The forearm of a small teaching arm needs a piece to join the elbow's servo bracket to the fork of the wrist, so that both joint axes lie on one straight line along the arm. With the elbow axis as datum, the servo bracket's flat underside is 14.6 mm below it and takes four M3 screws on a 14 mm circle centred 20.5 mm ahead, its front end reaches 38.8 mm ahead, and the fork's flat back stands square to the arm 45 to 55 mm ahead, with four M3 screws on a 14 mm circle centred level with the axis and heads 2.4 mm high on the elbow's side. A jammed joint bends it with up to 1.1 N m, it should be as light as the load allows, and 6,000 are made a year.

Two flat faces at right angles ask for one fold. I use 2 mm 6061-T4, stamped, bent once over a 2 mm inside radius and aged to T6.

The long leg lies under the servo bracket. The short leg's hole pattern is centred 16.6 mm from the outer face of the fold: 14.6 mm up to the axis plus the 2 mm sheet. That puts the wrist on the elbow's line.

The long leg's pattern is 27 mm from the other outer face, so the fork's back stands 47.5 mm ahead of the elbow. The servo bracket's end then clears the upright by 6.7 mm, enough for the 2.4 mm heads.

Both legs are 25 mm wide with round ends. At the hole nearest the fold 21.8 mm of width is left, and 1.1 N m gives 1,100 / 14.5 = 76 MPa, about a third of T6's yield. Across the bore and the two holes beside it only 25 - 8 - 2 x 3.2 = 10.6 mm is left. If that section took the whole 1.1 N m with no help from the plate screwed to it, it would see 1,100 / 7.07 = 156 MPa, just under two thirds of the 240 MPa yield. In 1.5 mm sheet it would be 277 MPa, past yield.

The 8 mm bore in each pattern saves about 0.3 g, but it is all that rules out the thinner sheet. Without it 25 - 2 x 3.2 = 18.6 mm is left, and 1.5 mm sheet would see 1,100 / 6.98 = 158 MPa, no more of the yield than now. So the part as drawn is heavier than the load asks, at about 7.2 g against 5.8 g. To put that right, the sheet must go to 1.5 mm, both bores must go, and the short leg's pattern must be centred 14.6 + 1.5 = 16.1 mm from the outer face, to stay level with the axis.

The model, in OpenSCAD:

```openscad
// L bracket. Its origin is the fold's outer corner, 47.5 ahead of the elbow's axis and 16.6 below it; x runs back toward the elbow, z up.

$fn = 96;

SHEET = 2;
BORE = 8;
SCREW_CIRCLE = 14;
CLEAR = 3.2;
FORK_WIDTH = 25;
AXIS_HEIGHT = 14.6;  // leaves room for a screw's head or a full nut under the servo
ANGLE_LONG = 27;
ANGLE_SHORT = AXIS_HEIGHT + SHEET;
THROUGH = 100;

// A bore and four screw holes.
module joint_pattern(bore = BORE) {
    circle(d = bore);
    for (a = [0 : 90 : 270])
        rotate(a) translate([SCREW_CIRCLE / 2, 0]) circle(d = CLEAR);
}

// Sheet folded once over a radius of its thickness, with its outer corner at the origin.
module angle_section(base, height, sheet = SHEET) {
    centre = [2 * sheet, 2 * sheet];
    step = 360 / $fn;
    polygon(concat(
        [for (a = [180 : step : 270]) centre + 2 * sheet * [cos(a), sin(a)]],
        [[base, 0], [base, sheet]],
        [for (a = [270 : -step : 180]) centre + sheet * [cos(a), sin(a)]],
        [[sheet, height], [0, height]]
    ));
}

// Outline of one leg along x, rounded about its joint, with the joint's holes.
module leg(reach) {
    difference() {
        hull()
            for (x = [-reach, reach])
                translate([x, 0]) circle(d = FORK_WIDTH);
        translate([reach, 0]) joint_pattern();
    }
}

intersection() {
    rotate([90, 0, 0])
        linear_extrude(height = FORK_WIDTH, center = true)
            angle_section(ANGLE_LONG + FORK_WIDTH, ANGLE_SHORT + FORK_WIDTH);

    linear_extrude(height = 2 * THROUGH, center = true)
        leg(ANGLE_LONG);

    rotate([90, 0, 90])
        linear_extrude(height = 2 * THROUGH, center = true)
            rotate(90) leg(ANGLE_SHORT);
}
```
